The computer and safety electronics of a delivery robot are to be wired and tested on the bench, then dropped in as one unit. Design what they are mounted on.

Positions are x, y in mm from its centre.
- Supports: four spacers, 8 high, over M5 threads at (±113, ±88).
- Units are held by M4 screws through 3 mm ears:
  - computer, 25 W: x -104.5 and 24.5, y -64.5 and 30.5
  - safety controller: x 46 and 110, y ±45
  - inertial sensor: (47, -78), (97, -78)
  - network switch: (-97, 68), (-3, 68)
  - charge diode: (23, 76), (87, 76)
- The units weigh 1.6 kg together and must shed their heat.
- Nuts underneath can't be reached once it is in.
- Free plan area: 290 x 220.
- 40 a year.

A flat aluminium plate does both jobs: it carries the units and spreads the computer's 25 W over its whole area. Its size follows from the outermost screws, at 113 and 88 mm, with 12 mm of edge left round them: 250 x 200, corners rounded to 10.

The thickness follows from the threads. Nuts are ruled out, so all 14 unit holes are tapped M4 straight through the plate. In 4.76 mm there are 6.8 turns of thread, more than one screw diameter. A thinner sheet would need pressed-in nuts. The plate weighs about 0.64 kg.

Four 5.5 mm holes let M5 screws pass down through the spacers into the chassis. The outline is laser-cut, the holes are drilled and tapped in a jig, and the plate is anodised. There are no bends, so the whole top face stays free for units.

The model, in build123d:

```python
"""Front tray."""

from typing import NamedTuple
from build123d import *

SIDES = (1, -1)
UP = (0, 0, 1)
TOP = (Align.CENTER, Align.CENTER, Align.MAX)
PITCH = {3: 0.5, 4: 0.7, 5: 0.8, 6: 1, 8: 1.25, 10: 1.5}  # ISO coarse threads
CLEAR = {3: 3.4, 4: 4.5, 5: 5.5, 6: 6.6, 8: 9, 10: 11}  # ISO 273 medium
STOUT = 3.04
LIGHT_PLATE = 4.76
MID_PLATE = 7.94
HEAVY_PLATE = 12.7


def four(x, y, cx=0, cy=0):
    """The corners of a rectangle of half sizes x and y."""
    return [(cx + i * x, cy + j * y) for j in (-1, 1) for i in SIDES]


def both(points):
    """Points of the left side, then their mirror images."""
    return [(side * x, *rest) for side in SIDES for x, *rest in points]


def at_z(z, points):
    return [(x, y, z) for x, y in points]


def flat(place, points):
    """Where points of a placed piece lie, seen from above."""
    return [tuple((place * Pos(*p)).position)[:2] for p in points]


class Holes(NamedTuple):
    spots: list  # mouths
    out: tuple  # the way the mouths face
    d: float
    depth: float
    kind: str = "plain"  # plain, tapped or reamed
    blind: bool = False
    sink: float = 0


def clear(spots, out, m, depth):
    return Holes(spots, out, CLEAR[m], depth)


def tapped(spots, out, m, depth, blind=False):
    return Holes(spots, out, m, depth, "tapped", blind)


def drilled_depth(h):
    """A blind hole is drilled on past its thread or its reamed length."""
    return h.depth + h.blind * (3 * PITCH[h.d] if h.kind == "tapped" else 0.5 if h.kind == "reamed" else 0)


def core(h):
    """The drill that goes before a tap or a reamer."""
    return round(h.d - PITCH[h.d] + 0.01, 1) if h.kind == "tapped" else h.d - 0.2 if h.kind == "reamed" else h.d


def seats(spots, out, frames=(Location(),)):
    """Places at these spots with z pointing out, in each frame."""
    return [frame * Plane(spot, z_dir=out).location for frame in frames for spot in spots]


def bore(*patterns):
    """Cuts patterns of holes into the piece that is being built."""
    for h in patterns:
        with Locations(*seats(h.spots, h.out)):
            Cylinder(h.d / 2, h.depth, align=TOP, mode=Mode.SUBTRACT)
            if drilled_depth(h) > h.depth:
                Cylinder(core(h) / 2, drilled_depth(h), align=TOP, mode=Mode.SUBTRACT)
            if h.blind and h.kind == "reamed":
                with Locations((0, 0, -drilled_depth(h))):
                    Cone(0, core(h) / 2, 0.3 * core(h), align=TOP, mode=Mode.SUBTRACT)
            if h.sink:
                Cone(h.d / 2, h.sink / 2, (h.sink - h.d) / 2, align=TOP, mode=Mode.SUBTRACT)


WALL = 3
COVER_Z1 = 367
CHASSIS_Z = 158
CHASSIS_T = MID_PLATE
CHASSIS_TOP = CHASSIS_Z + CHASSIS_T
COVER_POST = 10
DECK_Z = COVER_Z1 - WALL - COVER_POST + STOUT
DECK_T = HEAVY_PLATE
TRAY_X, TRAY_Y, TRAY_MID, TRAY_LIFT, TRAY_BOLTS = 125, 100, 298, 8, four(113, 88)
TRAY_TOP = TRAY_LIFT + LIGHT_PLATE
ADAPTER_Z, ADAPTER_T = DECK_Z + DECK_T, MID_PLATE
MODULE_Z = FOOT_Z = ADAPTER_Z + ADAPTER_T
UPPER_TRAY_MID = -185


class Unit(NamedTuple):
    tray: str
    at: tuple
    size: tuple
    plugs: int


UNITS = {
    "Computer": Unit("front", (-40, -17), (115, 115, 50), 10),
    "Safety controller": Unit("front", (78, 0), (50, 110, 70), 16),
    "Inertial sensor": Unit("front", (72, -78), (36, 36, 16), 1),
    "Network switch": Unit("front", (-50, 68), (80, 44, 28), 6),
    "Charge diode": Unit("front", (55, 76), (50, 28, 22), 8),
    "Motor controller": Unit("rear", (0, -58), (140, 70, 36), 10),
    "First contactor": Unit("rear", (78, 58), (36, 42, 50), 6),
    "Second contactor": Unit("rear", (78, 8), (36, 42, 50), 6),
    "Precharge relay": Unit("rear", (-15, 84), (64, 22, 22), 3),
    "Lift drive": Unit("upper", (52, 30), (100, 76, 36), 8),
    "Router": Unit("upper", (52, -56), (84, 60, 26), 3),
    "Terminal block": Unit("upper", (-70, 0), (44, 140, 30), 18),
}
POWER_BOARD_AT = (-42, 26)
POWER_BOARD_SCREWS = four(63, 33)


def ears(unit):
    """The screw holes of a boxed unit, about its own middle."""
    length, width, _ = unit.size
    return four(length / 2 + 7, width / 2 - 10) if width > 65 else both([(length / 2 + 7, 0)])


def unit_screws(tray):
    return [(u.at[0] + x, u.at[1] + y) for u in UNITS.values() if u.tray == tray for x, y in ears(u)]


TRAYS = {"front": Pos(0, -TRAY_MID, CHASSIS_TOP + TRAY_TOP), "rear": Pos(0, TRAY_MID, CHASSIS_TOP + TRAY_TOP), "upper": Pos(0, UPPER_TRAY_MID, MODULE_Z + TRAY_TOP)}
POWER_BOARD_SPOTS = flat(Pos(*POWER_BOARD_AT), POWER_BOARD_SCREWS)
TRAY_HOLES = {name: [clear(at_z(0, TRAY_BOLTS), UP, 5, LIGHT_PLATE), tapped(at_z(0, unit_screws(name)), UP, 4, LIGHT_PLATE)] for name in TRAYS}
TRAY_HOLES["rear"].append(tapped(at_z(0, POWER_BOARD_SPOTS), UP, 3, LIGHT_PLATE))
name = "front"

with BuildPart() as part:
    with BuildSketch():
        RectangleRounded(2 * TRAY_X, 2 * TRAY_Y, 10)
    extrude(amount=-LIGHT_PLATE)
    bore(*TRAY_HOLES[name])

result = part.part
```
